The cap closes the tail of a hollow actuator screw and ends its travel. At the stop it takes 250 N m from a turning nut, without its face jamming on the nut's. Yearly need: 40.

The screw's tail end is zero, and positive is away from the screw.
- **Screw:** M62 × 1.5 outside. A lock ring, 68 mm across, occupies it up to -18. A notch 6.1 mm wide, from -8.5 to the open tail end, gives the angle.
- **Stud:** M16, on the axis. Its shoulder and shim end at +5, and a nut pulls the cap onto them at 60 N m.
- **Turning nut at the stop:** rear face at -23.8, with a dog 5.3 mm high between radii 37 and 39.5. Its flank arrives on the notch's centre line, and your stop stands counter-clockwise of that line, seen from the tail. The lead is 6.35 mm a turn.

At the stop the cap's front enters an 80 mm opening.

A flat face would wedge against the nut, so the cap stops it with a dog of its own, flank to flank. The dog is 5.3 mm high and spans 30 degrees. At the stop it keeps 0.5 mm from the nut's face and overlaps the other dog by 4.8 mm. As the two pass before the last turn, 5.8 + 5.3 - 10.6 = 0.5 mm remains, so it can hardly be taller.

The cap is 78 mm outside to enter the opening, and 69 mm inside the dog to clear the lock ring. That leaves a contact about 2 mm wide: 250 / 0.038 = 6.6 kN on 2 × 4.8 mm, near 690 MPa. I therefore induction-harden the dog and leave the threads soft and tough.

The body is turned and threaded from 42CrMo4 bar. A 7 mm floor with a 16.5 mm hole takes the stud's nut. An M6 set screw enters the notch and sets the dog's angle. It can't hold the stop's torque, which turns the cap the way that unscrews it: 250 / 0.031 = 8.1 kN at its tip would crush the notch's edge. The M62 thread must hold it, so it goes on with thread locker, and the lock ring is jammed against the cap. On π × 62 × 18 = 3500 mm² of thread the locker then bears 2.3 MPa, which a medium grade holds. Two 5 mm holes in the tail face fit a pin spanner.

The model, in CadQuery:

```python
"""Tail cap. Z runs toward the tail, with the screw's tail end, the brief's zero, at Z = 376; the notch is on +X."""

import math
import cadquery as cq


def polar(radius, angle, centre=(0, 0)):
    return centre[0] + radius * math.cos(math.radians(angle)), centre[1] + radius * math.sin(math.radians(angle))


OUTER_D = 68
OUTER_STROKE = 290
TAIL = 68  # tail face of the gearbox
SCREW_END = 376
CAP_FACE = TAIL + OUTER_STROKE
DOG_ARC = 30
REAR_DOG_HEIGHT = 5.3  # this dog and the nut's are thin, so they stand as high as the lead lets them pass one turn before the stop
CAP_SCREW, CAP_SCREW_AT = 6, SCREW_END - 4
CAP_FLOOR = 381
CAP_START = CAP_FACE - REAR_DOG_HEIGHT
CAP_END = 388
EDGE = 0.3
THREAD_EDGE = 0.12
SPIGOT_R = (OUTER_D + 1) / 2

# The half section, anticlockwise, with its square outer corners broken
TAIL_CAP = [
    (39 - EDGE, CAP_START),
    (39, CAP_START + EDGE),
    (39, 384),
    (33, CAP_END),
    (8.25 + EDGE, CAP_END),
    (8.25, CAP_END - EDGE),
    (8.25, CAP_FLOOR + EDGE),
    (8.25 + EDGE, CAP_FLOOR),
    (31.3, CAP_FLOOR),
    (31.3, SCREW_END),
    (31 + THREAD_EDGE, SCREW_END),
    (31, SCREW_END - THREAD_EDGE),
    (31, CAP_FACE + EDGE),
    (31 + EDGE, CAP_FACE),
    (SPIGOT_R, CAP_FACE),
    (SPIGOT_R, CAP_START + EDGE),
    (SPIGOT_R + EDGE, CAP_START),
]

cap = cq.Workplane("XZ").polyline(TAIL_CAP).close().revolve(360, (0, 0, 0), (0, 1, 0))

# What the mill takes from the turned ring, to leave a dog on it
dog = (
    cq.Workplane("XY", origin=(0, 0, CAP_FACE))
    .polyline([(0, 0), polar(2 * 41.5, 0), polar(2 * 41.5, DOG_ARC)])
    .close()
    .extrude(-REAR_DOG_HEIGHT)
)
beside_dog = (
    cq.Workplane("XY", origin=(0, 0, CAP_FACE))
    .circle(41.5)
    .circle(32)
    .extrude(-REAR_DOG_HEIGHT)
    .cut(dog)
)
cap = cap.cut(beside_dog)

# The radial screw's hole, at the thread's major diameter
screw_hole = cq.Workplane("YZ", origin=(39, 0, CAP_SCREW_AT)).circle(CAP_SCREW / 2).extrude(-9)
cap = cap.cut(screw_hole)

# Two holes for a pin spanner, with the drill's point
pin_hole = (
    cq.Workplane("XZ")
    .polyline([(0, 0), (2.5, 0), (2.5, -4), (0, -5.5)])
    .close()
    .revolve(360, (0, 0, 0), (0, 1, 0))
)
for x in (26, -26):
    cap = cap.cut(pin_hole.translate((x, 0, CAP_END)))

result = cap
```
